A drone's landing leg hangs under its motor, and must come off with one bolt. Heights are in mm from the top of the motor mount's deck.
- The deck has a 24.1 hole. Four M4 screws on a 38 circle clamp the part between deck and motor.
- Above it, a motor plate lies at 2.5 to 4 with a 28.2 hole. The motor's 28.03 bore starts at 4, and is to be centred. A turning disc, 19 across, starts at 6; its screw head, 9.5 across, hangs down to 3.25.
- The leg is a tube, 18 x 1, whose top stands at -20. An M3 bolt crosses it at -59.
- A fairing's floor surrounds the part at -48, with a 24.5 hole.
- Loads: 380 N upward, or 60 N sideways at -423.
- The leg's sway must be damped.
- Rain and dust; 480 a year.

Rubber gives the damping. The tube sits in an 18.4 mm bore on two O-rings, 42 mm apart, which lie in grooves of 20.45 mm and are squeezed by 18%. The cross bolt, 11 mm below the fairing's floor, keeps the leg in. On landing the tube butts on a 2 mm floor, which sees 380 / (π x 18 x 2) = 3.4 MPa of shear.

The part is turned from 6061-T6 bar and anodised. A flange, 46 mm across and 2.5 mm thick, lies between deck and motor plate. Above it a pilot of 27.9 mm centres the motor; it is bored to 20 mm for the turning screw head, and ends 0.5 mm under the disc.

The body is 24 mm at the rings and the bolt, and 21 mm between them to save mass. A 60 N push loads the lower ring with 60 x 399 / 42 = 570 N. That bends the waist's top with 21 N m, or 56 MPa.

CAD program (build123d, mm):

```python
"""Leg socket."""

import math
from build123d import *

M3_CLEAR = 3.4
M4_CLEAR = 4.5
MOTOR_PLATE_T, BASE_Z, MOTOR_CIRCLE = 1.5, 4, 38
MOTOR_PLATE_Z = BASE_Z - MOTOR_PLATE_T
BEARING_D = 28
LEG_D = 18
LEG_SOCKET_D = 24
LEG_SOCKET_END = -70
LEG_BOLT_Z = -59
LEG_TOP_Z = -20
LEG_WAIST_D = 21
LEG_WAIST = (-50, -29)
LEG_WAIST_RAMP = 4
LEG_FLOAT = 0.4
LEG_RING_ZS = (-66, -24)
LEG_GROOVE_D = 20.45
LEG_GROOVE_W = 2
LEG_FLANGE_D, LEG_PILOT_D, LEG_PILOT_TOP, LEG_SOCKET_BORE = 46, BEARING_D - 0.1, 5.5, 20
LEG_SOCKET_WAIST = [(LEG_SOCKET_D, LEG_WAIST[0] - LEG_WAIST_RAMP), (LEG_WAIST_D, LEG_WAIST[0]), (LEG_WAIST_D, LEG_WAIST[1]), (LEG_SOCKET_D, LEG_WAIST[1] + LEG_WAIST_RAMP)]
LEG_SOCKET_OUTSIDE = [(LEG_SOCKET_D, LEG_SOCKET_END, 1), *LEG_SOCKET_WAIST, (LEG_SOCKET_D, 0), (LEG_FLANGE_D, 0, 0.3), (LEG_FLANGE_D, MOTOR_PLATE_Z, 0.3),
                      (LEG_PILOT_D, MOTOR_PLATE_Z), (LEG_PILOT_D, LEG_PILOT_TOP, 0.4)]
LEG_SOCKET_INSIDE = [(LEG_SOCKET_BORE, LEG_PILOT_TOP), (LEG_SOCKET_BORE, LEG_TOP_Z + 2), (0, LEG_TOP_Z + 2), (0, LEG_TOP_Z), (LEG_D + LEG_FLOAT, LEG_TOP_Z), (LEG_D + LEG_FLOAT, LEG_SOCKET_END, 0.6)]


def contour(points):
    """The corners (diameter, z) of a closed lathe profile, with its chamfers cut."""
    corners = []
    for before, (d, z, *edge), after in zip(points[-1:] + points, points, points[1:] + points[:1]):
        for other in (before, after) if edge else ():
            run = math.hypot((other[0] - d) / 2, other[1] - z)
            corners.append((d + (other[0] - d) * edge[0] / run, z + (other[1] - z) * edge[0] / run))
        if not edge:
            corners.append((d, z))
    return corners


def section(outside, inside=None):
    """The half section of a turned piece."""
    inside = inside or [(0, outside[-1][1]), (0, outside[0][1])]
    return Plane.XZ * Face(Wire.make_polygon([(d / 2, z) for d, z in contour(outside + inside)]))


def ring(circle, count=4, start=45):
    return [(circle / 2 * math.cos(a), circle / 2 * math.sin(a)) for a in (math.radians(start + 360 * k / count) for k in range(count))]


def radial(z, bearing=0, radius=0):
    """A place on a round piece with its z pointing away from the axis."""
    return Pos(0, 0, z) * Rot(0, 0, bearing) * Rot(0, 90, 0) * Pos(0, 0, radius)


def ring_groove(z, width, *diameters):
    """The section of an O-ring's groove between two diameters."""
    return section([(max(diameters), z - width / 2), (max(diameters), z + width / 2)], [(min(diameters), z + width / 2), (min(diameters), z - width / 2)])


with BuildPart() as socket:
    revolve(section(LEG_SOCKET_OUTSIDE, LEG_SOCKET_INSIDE), Axis.Z)
    for z in LEG_RING_ZS:
        revolve(ring_groove(z, LEG_GROOVE_W, LEG_D, LEG_GROOVE_D), Axis.Z, mode=Mode.SUBTRACT)
    with Locations(*[(x, y, BASE_Z) for x, y in ring(MOTOR_CIRCLE)]):
        Hole(M4_CLEAR / 2, BASE_Z)
    with Locations(radial(LEG_BOLT_Z, 90)):
        Cylinder(M3_CLEAR / 2, 2 * LEG_SOCKET_D, mode=Mode.SUBTRACT)

result = socket.part
```
